Each rotor of a spray drone stands on a base at the end of its arm. The base also houses the speed controller.

Datum: motor axis at the height of the arm's axis; x points outward.

- Arm: 35 mm tube ending at x = -62, with a 3.2 mm hole underneath at x = -78 to set the motor upright.
- Stator hub: 44 mm foot at z = 8, four M3 screws on a 16 mm radius.
- Rotor: 84 mm across, from z = 8.6 up. Its shaft's 15.4 mm retainer and M5 screw go in from below, through the middle of the base; the screw's head hangs down to z = 6.25.
- Controller: 38 by 44 by 10 mm, hung from z = 4 by M3 screws at (-23, 15) and (23, -15).
- Cover: 84 mm across, meets the base at z = -10, four M3 screws on a 35.5 mm radius.
- Leads enter from the arm, two of 4.2 mm and one of 2.4 mm, and the lamp's of 1.4 mm joins them; three 4.2 mm leads rise to the coils at x = 30. A rubber sleeve, 12 mm outside and 10 mm inside, lines each of the two holes.
- Cooling air must pass from controller to coils.
- Lamp: 8 mm stem from below at x = -54.
- Load: 127 N up, 5.5 N m about the axis.
- Spray drift; 1,200 a year.

The stator's seat must lie parallel to the tube's bore, or the rotor leans. Milling both in one block of 6061 gives that, and the metal spreads the controller's heat.

The body is an 84 mm cup with a 2.5 mm wall and a 4 mm deck. The stator's screws are countersunk from below, so the controller lies flat on the deck. Two 30 by 10.5 mm windows open just beyond the controller's sides, and two 10 mm vents add to them, so air reaches the coils.

The arm enters a 35.1 mm socket 42 mm long. Thrust bends the joint with 127 × 0.104 = 13 N m at its mouth. A level 1.5 mm slit and four M3 screws in side rails close the socket, and a fifth M3 screw stands in the tube's hole and sets the roll. The clamp rises above the rotor's rim, so it ends at x = -44, 2 mm clear of the rotor. A 12 mm way lets the leads through.

The model, in FreeCAD:

```python
"""Motor base."""

import math
import FreeCAD as App
import Part
from FreeCAD import Vector

PITCH = {3: 0.5, 4: 0.7, 5: 0.8, 6: 1}  # ISO metric coarse
TAP_DRILL = {3: 2.5, 4: 3.3, 5: 4.2}
CLEAR = {3: 3.4, 4: 4.5, 5: 5.5}
SUNK_HEAD = 2.24  # ISO 10642 head, in screw diameters
TUBE_BORE = 32
SOCKET_BORE = 35.1
MOTOR_D = 84
BASE_BOTTOM, BASE_TOP, BASE_DECK, BASE_WALL = -10, 8, 4, 2.5
CLAMP_D, CLAMP_MOUTH, CLAMP_SEAT, CLAMP_END = 41, -104, -62, -44
CLAMP_LUG_Y, CLAMP_LUG_END, CLAMP_LUG_HALF, CLAMP_SCREW_Y, CLAMP_SCREW_XS = 27.5, -86, 6, 23.8, (-99.5, -91)
CLAMP_SLIT, SLIT_SAW_D, SLIT_SAW_X = 1.5, 100, -116
CLAMP_WINDOW_XS = (-90, -73)
LOCATING_X, LOCATING_Z = -78, -20.2  # a screw under the clamp stands in a hole of the tube, and holds the motor upright
LAMP_X, LAMP_STEM = -54, 8
LEAD_WAY_D, LEAD_WAY_Z, PHASE_WAY_X, PHASE_WAY_D = 12, -2.5, 30, 12
COVER_SCREW_R = 35.5
HUB_SCREW_R = 16
DECK_WINDOW, DECK_WINDOW_Y, DECK_VENTS, DECK_VENT_D = (30, 10.5), 29.5, ((25, 14), (-25, -14)), 10
ESC_SCREWS = ((-23, 15), (23, -15))
UP, DOWN = Vector(0, 0, 1), Vector(0, 0, -1)
INWARD = Vector(1, 0, 0)


def polar(radius, degrees, z=0):
    a = math.radians(degrees)
    return Vector(radius * math.cos(a), radius * math.sin(a), z)


def ring(radius, count, first=0):
    return [(p.x, p.y) for p in (polar(radius, first + 360 * k / count) for k in range(count))]


def level(points, z):
    return [Vector(x, y, z) for x, y in points]


def line(start, end):
    return Part.LineSegment(start, end).toShape()


def arc(centre, start, end):
    """The shorter arc about the centre."""
    a, b = start - centre, end - centre
    radius = a.Length
    middle = a + b
    middle.normalize()
    return Part.Arc(start, centre + middle * radius, end).toShape()


def face(edges):
    return Part.Face(Part.Wire(Part.sortEdges(edges)[0]))


def rods(points, along, d, length):
    """Round rods from the points."""
    return [Part.makeCylinder(d / 2, length, p, along) for p in points]


def cones(points, along, d0, d1, length):
    return [Part.makeCone(d0 / 2, d1 / 2, length, p, along) for p in points]


def rounded_box(x, y, size, radius, height):
    """A box on z = 0 with round upright edges, centred on x, y."""
    box = Part.makeBox(size[0], size[1], height, Vector(x - size[0] / 2, y - size[1] / 2, 0))
    upright = [e for e in box.Edges if e.BoundBox.ZLength > height / 2]
    return box.makeFillet(radius, upright)


def pilot_depth(size, depth):
    return depth + 3 * PITCH[size]


def tapped(points, along, size, depth):
    """Blind threads, with the tap drill's run-out."""
    return rods(points, along, size, depth) + rods(points, along, TAP_DRILL[size], pilot_depth(size, depth))


def countersunk(points, along, size, depth):
    """For ISO 10642 heads."""
    head = SUNK_HEAD * size
    return rods(points, along, CLEAR[size], depth) + cones(points, along, head, CLEAR[size], (head - CLEAR[size]) / 2)


COVER_SCREWS, HUB_SCREWS = ring(COVER_SCREW_R, 4, 45), ring(HUB_SCREW_R, 4, 45)
CLAMP_SCREWS = [(x, y) for x in CLAMP_SCREW_XS for y in (-CLAMP_SCREW_Y, CLAMP_SCREW_Y)]
BASE_BLEND, CUP_BLEND, DECK_HOLE, COVER_THREAD, CLAMP_WINDOW = 6.5, 5, 22, 7, (11, 14)
CLAMP_NECK_Y, CLAMP_ROOM_END, LEAD_WAY_END, HEAD_SEAT_D, HEAD_SEAT_DEPTH = 21, -47, -35, 6.5, 0.2


def clamp_section():
    """Across the tube clamp: a ring with a rail at each side."""
    def at(y, z):
        return Vector(CLAMP_MOUTH, y, z)

    r = CLAMP_D / 2
    blend_z = CLAMP_LUG_HALF + BASE_BLEND
    blend_y = math.sqrt((r + BASE_BLEND) ** 2 - blend_z ** 2)
    t = r / (r + BASE_BLEND)  # where the blend touches the ring
    edges = []
    for s in (-1, 1):
        edges.append(line(at(s * CLAMP_LUG_Y, -CLAMP_LUG_HALF), at(s * CLAMP_LUG_Y, CLAMP_LUG_HALF)))
        edges.append(arc(at(0, 0), at(-blend_y * t, s * blend_z * t), at(blend_y * t, s * blend_z * t)))
        for side in (-1, 1):
            y = side * blend_y
            edges.append(line(at(side * CLAMP_LUG_Y, s * CLAMP_LUG_HALF), at(y, s * CLAMP_LUG_HALF)))
            edges.append(arc(at(y, s * blend_z), at(y, s * CLAMP_LUG_HALF), at(y * t, s * blend_z * t)))
    return face(edges)


def base_plan():
    """The motor base from above: the cup, a neck, and the clamp's rails."""
    def at(x, y):
        return Vector(x, y, -CLAMP_D)

    r = MOTOR_D / 2
    blend_y = CLAMP_NECK_Y + BASE_BLEND
    blend_x = -math.sqrt((r + BASE_BLEND) ** 2 - blend_y ** 2)
    t = r / (r + BASE_BLEND)  # where the blend touches the cup
    lug_x = CLAMP_LUG_END + BASE_BLEND
    lug_y = CLAMP_LUG_Y + 1
    edges = [
        Part.Arc(at(blend_x * t, -blend_y * t), at(r, 0), at(blend_x * t, blend_y * t)).toShape(),
        line(at(CLAMP_MOUTH, -lug_y), at(CLAMP_MOUTH, lug_y)),
    ]
    for s in (-1, 1):
        edges += [
            arc(at(blend_x, s * blend_y), at(blend_x * t, s * blend_y * t), at(blend_x, s * CLAMP_NECK_Y)),
            line(at(blend_x, s * CLAMP_NECK_Y), at(lug_x, s * CLAMP_NECK_Y)),
            arc(at(lug_x, s * blend_y), at(lug_x, s * CLAMP_NECK_Y), at(CLAMP_LUG_END, s * blend_y)),
            line(at(CLAMP_LUG_END, s * blend_y), at(CLAMP_LUG_END, s * lug_y)),
            line(at(CLAMP_LUG_END, s * lug_y), at(CLAMP_MOUTH, s * lug_y)),
        ]
    return face(edges)


def cup_plan():
    """The speed controller's room, with a boss for each screw of its cover"""
    r, boss_r = MOTOR_D / 2 - BASE_WALL, 4.2
    blend_r, reach = r - CUP_BLEND, boss_r + CUP_BLEND
    turn = math.degrees(math.acos((blend_r ** 2 + COVER_SCREW_R ** 2 - reach ** 2) / (2 * blend_r * COVER_SCREW_R)))
    edges = []
    for a in (45, 135, 225, 315):
        boss = polar(COVER_SCREW_R, a, BASE_BOTTOM)
        touches = []
        for b in (a - turn, a + turn):
            blend = polar(blend_r, b, BASE_BOTTOM)
            touch = boss + (blend - boss) * (boss_r / reach)
            edges.append(arc(blend, polar(r, b, BASE_BOTTOM), touch))
            touches.append(touch)
        edges.append(arc(boss, touches[0], touches[1]))
        edges.append(arc(Vector(0, 0, BASE_BOTTOM), polar(r, a + turn, BASE_BOTTOM), polar(r, a + 90 - turn, BASE_BOTTOM)))
    return face(edges)


def clamp_windows():
    return [rounded_box(x, 0, CLAMP_WINDOW, 3.4, CLAMP_D) for x in CLAMP_WINDOW_XS]


def deck_windows():
    return [rounded_box(0, y, DECK_WINDOW, 5, BASE_TOP) for y in (-DECK_WINDOW_Y, DECK_WINDOW_Y)]


def make_motor_base():
    """A shallow cup for the speed controller, with a slit clamp for the arm tube toward -x."""
    base = Part.makeBox(2 * MOTOR_D, 2 * MOTOR_D, BASE_TOP - BASE_BOTTOM, Vector(CLAMP_END, -MOTOR_D, BASE_BOTTOM))
    base = base.fuse(clamp_section().extrude(Vector(CLAMP_END - CLAMP_MOUTH, 0, 0)))
    base = base.common(base_plan().extrude(Vector(0, 0, 2 * CLAMP_D))).removeSplitter()

    cuts = [cup_plan().extrude(Vector(0, 0, BASE_DECK - BASE_BOTTOM))]
    cuts += rods([Vector(CLAMP_MOUTH, 0, 0)], INWARD, SOCKET_BORE, CLAMP_SEAT - CLAMP_MOUTH)
    cuts += cones([Vector(CLAMP_MOUTH, 0, 0)], INWARD, SOCKET_BORE + 1, SOCKET_BORE, 0.5)
    cuts += rods([Vector(CLAMP_SEAT, 0, 0)], INWARD, TUBE_BORE, CLAMP_ROOM_END - CLAMP_SEAT)
    cuts += rods([Vector(CLAMP_SEAT, 0, LEAD_WAY_Z)], INWARD, LEAD_WAY_D, LEAD_WAY_END - CLAMP_SEAT)
    cuts += rods([Vector(SLIT_SAW_X, 0, -CLAMP_SLIT / 2)], UP, SLIT_SAW_D, CLAMP_SLIT)
    cuts += clamp_windows()
    cuts += rods(level(CLAMP_SCREWS, CLAMP_LUG_HALF - HEAD_SEAT_DEPTH), UP, HEAD_SEAT_D, CLAMP_LUG_HALF)
    cuts += rods(level(CLAMP_SCREWS, 0), UP, CLEAR[3], CLAMP_LUG_HALF)
    cuts += rods(level(CLAMP_SCREWS, 0), DOWN, 3, 2 * CLAMP_LUG_HALF)
    cuts += rods([Vector(LAMP_X, 0, 0)], DOWN, LAMP_STEM, CLAMP_D)
    cuts += rods([Vector(0, 0, BASE_DECK)], UP, DECK_HOLE, BASE_TOP)
    cuts += rods([Vector(PHASE_WAY_X, 0, BASE_DECK)], UP, PHASE_WAY_D, BASE_TOP)
    cuts += deck_windows()
    cuts += rods(level(DECK_VENTS, BASE_DECK), UP, DECK_VENT_D, BASE_TOP)
    cuts += rods(level(ESC_SCREWS, BASE_DECK), UP, 3, BASE_TOP)
    cuts += rods([Vector(LOCATING_X, 0, LOCATING_Z)], DOWN, HEAD_SEAT_D, 2)
    cuts += rods([Vector(LOCATING_X, 0, LOCATING_Z)], UP, 3, 4)
    cuts += countersunk(level(HUB_SCREWS, BASE_DECK), UP, 3, BASE_TOP)
    cuts += tapped(level(COVER_SCREWS, BASE_BOTTOM), UP, 3, COVER_THREAD)
    for tool in cuts:
        base = base.cut(tool)
    return base.removeSplitter()


result = make_motor_base()
Part.show(result)
```
